- Small gear of a hand winch and also the nut of its load brake: the load screws it along the shaft and squeezes the brake.
- Shaft: right-hand trapezoidal thread, five starts, 20 mm across, 2 mm pitch, 10 mm lead. It ends at a plain 19.9 mm seat.
- Gear: 45 teeth, module 3, 20°, shift -0.4, 12 mm wide, 84 mm away. Beside it lies a 2 mm flange, 139 mm across.
- Distances from the gear's flange-side face: brake plate 21.5 mm, shaft seat 25.3 mm.
- Brake plate: 4.8 mm thick, turned by the pinion through a 27.5 mm hole with flats 24 mm apart. A friction disc lies behind it.
- Travel: up to 4 mm toward the brake as discs wear. A 24 mm stop washer limits it the other way; its face lies 2.75 mm from the same gear face, on the side away from the brake.
- Goes in through a 44 mm hole.
- Proof load: 54 N m and 5.8 kN of thrust. Greased, damp. 6,000 a year.

Teeth, thread and flats all slide or bear hard in a damp place, so the piece is 420, hardened through. It is turned, bored, threaded, milled on its flats and hobbed first.

Eleven teeth would be undercut without a shift of at least 0.36; +0.4 avoids that and matches the gear. The tips measure 41.4 mm and pass the 44 mm hole. Between thread and tooth roots 3.9 mm of metal remains.

The teeth are 19.5 mm long. They start 2 mm clear of the flange and end at the brake plate. A 26 mm hub, 4 mm long, lengthens the thread and meets the stop washer, 1.5 mm clear of the flange's edge. Hub and spigot both lie below the tooth roots, so the hob runs straight through.

The spigot with its flats is 3.5 mm long and can't touch the disc behind the 4.8 mm plate. Its 20.5 mm counterbore passes over the shaft's seat as the discs wear.

CAD program (CadQuery, mm):

```python
"""Pinion.

z = 0 is the hub end of the teeth, 2 mm from the gear's flange-side face, and z runs toward the brake.
Names in _Y count the same way from the middle of the frame, where that gear face is at 25.
"""

import cadquery as cq
from math import acos, ceil, cos, degrees, pi, radians, sin, tan


def polar(r, angle, about=(0, 0)):
    return about[0] + r * cos(radians(angle)), about[1] + r * sin(radians(angle))


PLAY = 0.15
RUN = 0.1
EDGE = 0.5
MODULE = 3
PINION_TEETH = 11
SHIFT = 0.4
PRESSURE_ANGLE = 20
PINION_BACKLASH = 0.15
PINION_W = 19.5
PINION_HUB = (26, 4)
MESH = -40
FRAME_W = 90
OUTER = FRAME_W / 2
FLOAT = 0.3
THREAD_D, THREAD_PITCH, THREAD_LEAD, THREAD_ANGLE = 20, 2, 10, 30
NUT_BORE = THREAD_D - THREAD_PITCH
NUT_ROOT = THREAD_D + RUN
NUT_TIP = 0.8
RELEASE = 27
SPIGOT = (27.5, 24)
SPIGOT_L = 3.5
SPIGOT_BORE = (20.5, 4.5)  # diameter and depth; it passes over the shaft's seat, so the pinion can follow the discs until both are gone
PLATE_Y = OUTER + 1.5
PINION_Y = PLATE_Y - PINION_W
STOP_WASHER_T = 1.5
STOP_WASHER_Y = PINION_Y - PINION_HUB[1] - THREAD_LEAD * RELEASE / 360 - STOP_WASHER_T
THREAD_Y = STOP_WASHER_Y + STOP_WASHER_T + FLOAT
NUT_START = THREAD_Y + THREAD_PITCH / 2 - THREAD_LEAD * MESH / 360 - PINION_Y  # where a ridge of the shaft lies on the pinion's +x


def double_d(d, flats, play=0):
    return cq.Sketch().circle((d - play) / 2).rect(flats - play, d, mode="i")


def involute(teeth, shift, backlash):
    """A spur gear's outline, with a tooth on +x."""
    pitch_r, alpha = MODULE * teeth / 2, radians(PRESSURE_ANGLE)
    base, root, tip = pitch_r * cos(alpha), pitch_r + MODULE * (shift - 1.25), pitch_r + MODULE * (shift + 1)
    thick = MODULE * (pi / 2 + 2 * shift * tan(alpha)) - backlash
    radii = [base + (tip - base) * (k / 6) ** 2 for k in range(7)]
    flank = [(r, degrees(thick / 2 / pitch_r + tan(alpha) - alpha - tan(acos(base / r)) + acos(base / r))) for r in radii]
    foot, step = flank[0][1], 360 / teeth
    outline = cq.Workplane("XY").moveTo(*polar(root, -foot))
    for k in range(teeth):
        mid = k * step
        outline = (
            outline.lineTo(*polar(base, mid - foot))
            .spline([polar(r, mid - a) for r, a in flank[1:]], includeCurrent=True)
            .threePointArc(polar(tip, mid), polar(tip, mid + flank[-1][1]))
            .spline([polar(r, mid + a) for r, a in flank[-2::-1]], includeCurrent=True)
            .lineTo(*polar(root, mid + foot))
            .threePointArc(polar(root, mid + step / 2), polar(root, mid + step - foot))
        )
    return outline.close()


def thread_grooves(root, tip, way, start, end):
    """The brake thread's grooves, a turn at a time; they open outward (way 1) or inward (-1), and one lies on +x at z = start."""
    depth = 0.75 * THREAD_PITCH
    half = [(root / 2, tip / 2), (root / 2 + way * depth, tip / 2 + depth * tan(radians(THREAD_ANGLE / 2)))]
    turn = (
        cq.Workplane("XZ")
        .polyline(half + [(r, -z) for r, z in half[::-1]])
        .close()
        .sweep(cq.Wire.makeHelix(THREAD_LEAD, THREAD_LEAD, root / 2), isFrenet=True)
    )
    return turn.newObject([
        turn.val().moved(cq.Location((0, 0, start + k * THREAD_PITCH)))
        for k in range(-THREAD_LEAD // THREAD_PITCH - 1, ceil((end - start) / THREAD_PITCH) + 1)
    ])


bottom, top, narrow, wide = -PINION_HUB[1], PINION_W + SPIGOT_L, NUT_BORE / 2, SPIGOT_BORE[0] / 2
floor = top - SPIGOT_BORE[1]

spigot = cq.Workplane("XY").workplane(offset=PINION_W).placeSketch(double_d(*SPIGOT, PLAY)).extrude(SPIGOT_L)
hub = cq.Workplane("XY").circle(PINION_HUB[0] / 2).extrude(-PINION_HUB[1])
bore = (
    cq.Workplane("XZ")
    .polyline([(0, bottom), (wide, bottom), (narrow, bottom + wide - narrow), (narrow, floor - wide + narrow), (wide, floor), (wide, top), (0, top)])
    .close()
    .revolve(360, (0, 0), (0, 1))
)

pinion = (
    involute(PINION_TEETH, SHIFT, PINION_BACKLASH)
    .extrude(PINION_W)
    .union(spigot)
    .union(hub)
    .edges(cq.selectors.NearestToPointSelector((0, 0, 0)))  # the hub's root circle
    .fillet(EDGE)
    .cut(bore)
    .cut(thread_grooves(NUT_ROOT, NUT_TIP, -1, NUT_START, PINION_W))
)

result = pinion
```
